Needed: a roof over the middle stretch of a chip conveyor, between its drive hood and its chute. It keeps chips in and hands out.

Lengths run from the discharge end, heights from the casing's underside.
- The hood ends at 440 mm. Its top is at 200 and its sides are 451 apart outside; the cover continues it flush.
- The chute's seat begins at 1,410 mm.
- The casing's two side channels are 127 high and 451 across outside, with upper outer corners of 6 mm radius.
- Belt knuckles run at height 102, and clumps of 65 mm must pass over them.
- A mounting block is welded to each side at 644 to 716 mm, heights 100 to 168.
- It is never opened: the belt comes out at the hood.
- Coolant splashes inside.

Nobody needs to open this stretch, so the cover can be a plain welded roof that also stiffens the casing. One blank of 2 mm S235 is folded into a shallow channel, 970 mm long and 451 wide, and welded to the side channels and the hood. These seams run through without gaps: splashed coolant runs down the legs and collects at their lower edges, 1.5 mm below the channels' tops, and would seep out between stitches. It weighs about 9 kg; 3 mm sheet would add half as much again for a piece whose folded legs already make it stiff.

The top is flush with the hood at 200, so its underside at 198 leaves 96 mm over the knuckles.

The legs reach down to height 125.5. There their inner edges land on the round corners of the side channels, with the outer faces in line. The cover therefore sits on the casing without a jig, and the corner's curve leaves a natural groove for the weld. The flush sides also give the mounting blocks one flat face across the joint, once the weld is dressed flush there. There are no holes.

CAD program (build123d, mm):

```python
"""Top cover. Its legs stand on the side frames' bends. Origin: middle of its head edge, upper face."""

import math
from build123d import *

WIDTH = 451
FRAME_H = 127
COVER_H = 200
WALL = 3
THIN = 2
SIDE_X = WIDTH / 2
HOOD_Y1 = 440
CHUTE_Y0 = 1410


def polar(centre, radius, degrees):
    return (centre[0] + radius * math.cos(math.radians(degrees)), centre[1] + radius * math.sin(math.radians(degrees)))


def heading(a, b):
    return math.degrees(math.atan2(b[1] - a[1], b[0] - a[0]))


def wrapped(degrees):
    return (degrees + 180) % 360 - 180


def arc(radius, degrees):
    """A leg of a course is (length, turn); a positive turn goes to the left."""
    return (radius * math.radians(abs(degrees)), degrees)


def follow(start, way, legs, distance):
    """Point and heading at a distance along a course, which runs straight on beyond its ends."""
    for length, turn in legs:
        if distance <= 0:
            break
        part = min(distance, length)
        swing = turn * part / length
        chord = 2 * part / math.radians(swing) * math.sin(math.radians(swing / 2)) if swing else part
        start, way, distance = polar(start, chord, way + swing / 2), way + swing, distance - part
    return polar(start, distance, way), way


def strip(start, way, legs, t):
    """Section of a sheet whose middle follows a course."""
    with BuildSketch() as section:
        with BuildLine():
            Line(polar(start, t / 2, way + 90), polar(start, t / 2, way - 90))
            for leg in legs:
                stations = [follow(start, way, [leg], leg[0] * share) for share in (0, 0.5, 1)]
                for side in (90, -90):
                    a, m, b = (polar(point, t / 2, along + side) for point, along in stations)
                    ThreePointArc(a, m, b) if leg[1] else Line(a, b)
                start, way = stations[-1]
            Line(polar(start, t / 2, way + 90), polar(start, t / 2, way - 90))
        make_face()
    return section.sketch


def folded(points, t):
    """Section of a sheet whose middle runs through the points, bent on an inside radius of one thickness."""
    ways = [heading(a, b) for a, b in zip(points, points[1:])]
    turns = [0, *(wrapped(b - a) for a, b in zip(ways, ways[1:])), 0]
    setbacks = [1.5 * t * math.tan(math.radians(abs(turn) / 2)) for turn in turns]
    legs = []
    for k in range(len(ways)):
        legs += [(math.dist(points[k], points[k + 1]) - setbacks[k] - setbacks[k + 1], 0), arc(1.5 * t, turns[k + 1])]
    return strip(points[0], ways[0], legs[:-1], t)


ALONG_Y = (0, 1, 0)

x, leg = SIDE_X - THIN / 2, COVER_H - FRAME_H + WALL / 2
with BuildPart() as part:
    extrude(Plane.XZ * folded([(-x, -leg), (-x, -THIN / 2), (x, -THIN / 2), (x, -leg)], THIN), CHUTE_Y0 - HOOD_Y1, dir=ALONG_Y)

result = part.part
```
